A tension spring pulls a trolley's castors up. This small piece holds the spring's fixed end. The datum is the centre of the hook's wire, with x toward the spring.
- The hook is of 3.5 mm wire and passes through from side to side.
- The spring pulls along x with up to 370 N, each time the castors are used.
- The piece is welded to the edge of a level 6 mm plate, which touches one side of it from x -34 to -6, at mid-height and 3 mm from the spring's axis.
- The spring's coils, 26 mm across, need free room beyond the hook.
- 200 a year, in damp air.

A flat ear with one hole is enough, laser cut from 6 mm S235. At that thickness its side face lies 3 mm from the spring's axis, just where the plate's edge is, so the pull runs through the middle of the ear.

The hole is 6 mm, to let the 3.5 mm hook be threaded in. Its centre sits 1.3 mm behind the wire's, so that the wire rests against the front of the hole. In front remain 6.3 mm of steel; the hook would have to shear 2 x 6.3 x 6 = 76 mm², which is 5 MPa.

The ear runs back to x -34, the full length of the plate's edge. Its 17 mm height leaves 5.5 mm above and below that plate for a fillet weld. Corners are rounded by 3 mm. It is powder coated after welding.

CAD program (build123d, mm):

```python
"""Spring ear, drawn lying flat: y is its height, and the spring's axis runs along x at z = 3."""

from build123d import *

CUT = Mode.SUBTRACT
EAR_W, EAR_L, EAR_T, EAR_REACH, EAR_HOLE = 17, 34, 6, 8, 6  # height, length behind the wire's centre, thickness, reach in front of it, hole
EAR_BACK = 1.3


def circles(d, spots, plane=Plane.XY):
    with BuildSketch(plane) as sketch:
        with Locations(*spots):
            Circle(d / 2)
    return sketch.sketch


def window(x0, x1, y0, y1, plane=Plane.XY, r=0):
    with BuildSketch(plane) as sketch:
        with Locations(((x0 + x1) / 2, (y0 + y1) / 2)):
            Rectangle(abs(x1 - x0), abs(y1 - y0))
        if r:
            fillet(sketch.vertices(), r)
    return sketch.sketch


def blank_with_holes(sketch, t, *holes):
    """A flat piece; each kind of hole is a diameter and its places."""
    with BuildPart() as plate:
        extrude(sketch, amount=t)
        for d, spots in holes:
            extrude(circles(d, spots), amount=t, mode=CUT)
    return plate.part


result = blank_with_holes(window(-EAR_L, EAR_REACH, -EAR_W / 2, EAR_W / 2, r=3), EAR_T, (EAR_HOLE, [(-EAR_BACK, 0)]))
```
